- Service lid on the back of a robot hand, over the screws that tension its ropes.
- Datum: wrist centre; x out of the back, y toward the ring finger, z toward the fingertips.
- Seats: a plate at x = −1, with M3 screws from the palm side at (y, z) = (−31, 64), (31, 64) and (−17.5, 114).
- Hand's outer form: back at x = 26 from z = 55 to 130, falling to 23 at z = 178; y from −54 to 53.
- Surrounding shell: ends at x = 12 on the ring finger's side, from z = 43.7 on. On the thumb side it rises to the back as far as z = 141; its opening there follows a line with corners at (y, z) = (−37.3, 43.7), (−50.3, 123.7) and (−46.3, 160.3), but from z = 126 on the shell stands back to y = −51.
- Beneath: tensioners in two steps, y = ±26.7 beside the rear seats: up to x = 21.3 as far as z = 61, and up to x = 14 as far as z = 65. Their screws' heads stand out 5 mm further. A bridge up to x = 20, y = ±41, z = 98.5 to 130, has a 9 mm hole at the front seat; its wall, z = 100 to 107, reaches y = ±44 up to x = 17.
- Moving knuckles reach x = 19.2 beyond z = 128.
- Six a year; flame-retardant; knocks only.

The lid must continue a curved hand, and only six are needed a year. I sinter it from flame-retardant PA12 and paint it, which gives the free form without a mould.

A nominal 3 mm wall follows the outside. Under a back at x = 26 it still clears the tensioners. The edge keeps 0.3 mm from the shell's opening as far as z = 126, and 0.2 mm from the shell's end at x = 12. From z = 126 to 141, where the shell stands back, the gap on the thumb side is 1.5 to 3 mm.

Three posts, 7.9 mm across, carry the lid down to the plate, so the screws pull on solid columns and not on the thin shell. Each has a 4 mm hole, 8 mm deep, for a heat-set M3 insert, since threads in nylon would not last repeated service. The front post passes through the bridge's hole.

Beyond z = 128 the lid becomes a visor over the knuckles. Its underside comes no lower than x = 20.2, at least 1 mm above them. The front edge is arched, reaches z = 173 and is bevelled.

The model, in CadQuery:

```python
"""Back cover."""

import math
import cadquery as cq

BARREL = 120  # a length that runs right through the lid
FINGER_X = 8
FINGER_PITCH = 35
COVER_TOP = 11.2
PLATE_X = (-6, -1)
PLATE_HALF = 44
CROSS_WALL = (100, 107)
BRIDGE_AT = 17
BRIDGE_T = 3
REAR_POSTS = ((-31, 64), (31, 64))
FRONT_POST = (-17.5, 114)
POST_D = 8
PALM = [(-24, -6, -6, 4, -39, 39), (-21, -15, -15, 13, -43, 42), (-12, -23, -23, 21, -45, 44), (2, -26, -26, 23, -46, 45), (16, -24, -31, 24, -47, 46),
        (32, -20, -42, 25, -50, 49), (55, -18, -45, 26, -52, 51), (90, -17, -48, 26, -54, 53), (130, -17, -47, 26, -54, 53), (178, -14, -38, 23, -52, 52)]
PALM_FULL = 4.5
PALM_WALL = 3
PALM_SPLIT = 12
PALM_FRONT = 130
BACK = [(-46, 160, 7), (-50, 124, 60), (-37, 44, 9)]  # edge of the back cover on the thumb side: y, z, corner radius
BACK_CROWN, BACK_FAR, BACK_BEVEL = (8, 173), (60, 164), (21.5, 2.4)  # its front edge, and the height and run of the bevel there
VISOR_EDGE = (48.5, 128), (43.5, 173)  # y, z: leaves a land of 1 mm beside the ring finger
PALM_PAD_SEAT = -15
FAR = 200  # a cut that runs right through


def polar(radius, angle):
    return radius * math.cos(math.radians(angle)), radius * math.sin(math.radians(angle))


def turns(count, first=0):
    return [first + 360 * k / count for k in range(count)]


def slab(low=(-FAR, -FAR, -FAR), high=(FAR, FAR, FAR)):
    """A box between two corners; None stands for far away."""
    low, high = [-FAR if v is None else v for v in low], [FAR if v is None else v for v in high]
    return cq.Workplane().box(*(b - a for a, b in zip(low, high)), centered=False).translate(tuple(low))


def eased(rows, count):
    """Rows at even steps along curves that pass through the given ones and never overshoot them."""
    steps = [math.hypot(b[0] - a[0], max(abs(v - u) for u, v in zip(a[1:], b[1:]))) for a, b in zip(rows, rows[1:])]
    rates = [[(v - u) / h for u, v in zip(a, b)] for a, b, h in zip(rows, rows[1:], steps)]
    slopes = [rates[0], *([2 * p * q / (p + q) if p * q > 0 else 0 for p, q in zip(a, b)] for a, b in zip(rates, rates[1:])), rates[-1]]
    out = []
    for i in range(count):
        s, k = i * sum(steps) / (count - 1), 0
        while k < len(steps) - 1 and s > steps[k]:
            s, k = s - steps[k], k + 1
        t, h = s / steps[k], steps[k]
        out.append([(1 + 2 * t) * (1 - t) ** 2 * a + t * (1 - t) ** 2 * h * p + t * t * (3 - 2 * t) * b + t * t * (t - 1) * h * q
                    for a, b, p, q in zip(rows[k], rows[k + 1], slopes[k], slopes[k + 1])])
    return out


def full_circle(fullness, count=32):
    """Points on a unit circle that swells toward a square."""
    ways = [polar(1, a) for a in turns(count, 180)]
    return [(x / (r := (abs(x) ** fullness + abs(y) ** fullness) ** (1 / fullness)), y / r) for x, y in ways]


def loop(points, z):
    edge = cq.Edge.makeSpline([cq.Vector(x, y, z) for x, y in points], periodic=True, parameters=list(range(len(points) + 1)))
    return cq.Wire.assembleEdges([edge])


INSERT_D, INSERT_L = 4, 6  # M3 heat-set insert
POSTS = (*REAR_POSTS, FRONT_POST)


def on_posts(d, length):
    """Round bars at the posts, from the plate toward the back."""
    return cq.Workplane("YZ").workplane(offset=PLATE_X[1]).pushPoints(POSTS).circle(d / 2).extrude(length)


def back_outline():
    start = PALM_SPLIT + 0.2
    outline = (
        cq.Workplane("YZ").workplane(offset=start)
        .moveTo(*BACK[0][:2])
        .lineTo(*BACK[1][:2])
        .lineTo(*BACK[2][:2])
        .lineTo(BACK_FAR[0], BACK[2][1])
        .lineTo(*BACK_FAR)
        .threePointArc(BACK_CROWN, BACK[0][:2])
        .close()
        .extrude(BARREL)
    )
    for y, z, radius in BACK:
        outline = outline.edges(cq.selectors.NearestToPointSelector((start + BARREL / 2, y, z))).fillet(radius)
    return outline


def palm_loft(rows, count):
    """The hand's body: a full oval whose palm side swells toward the thumb."""
    wires = []
    for z, flat, ball, back, thumb_side, far_side in eased(rows, count):
        middle, points = (flat + back) / 2, []
        for u, v in full_circle(PALM_FULL, 40):
            swell = min(max(0.15 - 1.3 * v, 0), 1)
            low = flat + (ball - flat) * swell * swell * (3 - 2 * swell) * min(-1.6 * u, 1)
            points.append((middle + u * (back - middle if u > 0 else middle - low), (thumb_side + far_side + v * (far_side - thumb_side)) / 2))
        wires.append(loop(points, z))
    return cq.Workplane(obj=cq.Solid.makeLoft(wires))


def palm_body():
    return palm_loft(PALM, 24)


def palm_room():
    wall = PALM_WALL
    return palm_loft([(z, PALM_PAD_SEAT + 3, ball + wall + 1, back - wall, near + wall, far - wall) for z, _, ball, back, near, far in PALM[5:]], 10)


hollow = palm_room().cut(on_posts(POST_D, BARREL))
cover = palm_body().cut(hollow).intersect(back_outline())

front = cq.Edge.makeThreePointArc(cq.Vector(*BACK_FAR), cq.Vector(*BACK_CROWN), cq.Vector(*BACK[0][:2]))
high, run = BACK_BEVEL
center, radius = front.arcCenter(), front.radius()
bevel = (
    cq.Workplane("XZ", origin=(0, center.x, center.y))
    .polyline([(0, 0), (0, -radius - run * high), (2 * high, -radius + run * high), (2 * high, 0)])
    .close()
    .revolve(360, (0, 0), (1, 0))
)
cover = cover.intersect(bevel)

# over the knuckles
visor = FINGER_X + COVER_TOP + 1
cover = cover.cut(
    cq.Workplane("XZ")
    .polyline([(PALM_SPLIT, PALM_FRONT - 6), (visor, PALM_FRONT - 2), (visor, FAR), (PALM_SPLIT, FAR)])
    .close()
    .extrude(BARREL, both=True)
)
cover = cover.cut(
    cq.Workplane("YZ")
    .polyline([*VISOR_EDGE[::-1], *((FAR, z) for _, z in VISOR_EDGE)])
    .close()
    .extrude(BARREL)
)

cover = cover.cut(slab((None, -FINGER_PITCH - 6.4, CROSS_WALL[0] - 2), (BRIDGE_AT + BRIDGE_T + 0.3, FINGER_PITCH + 6.4, PALM_FRONT + 1)))
cover = cover.cut(slab((None, -PLATE_HALF - 0.4, CROSS_WALL[0] - 0.4), (BRIDGE_AT + 0.3, PLATE_HALF + 0.4, CROSS_WALL[1] + 0.4)))
cover = cover.union(on_posts(POST_D - 0.1, BRIDGE_AT + BRIDGE_T + 1 - PLATE_X[1]))
cover = cover.cut(on_posts(INSERT_D, INSERT_L + 2))

result = cover
```
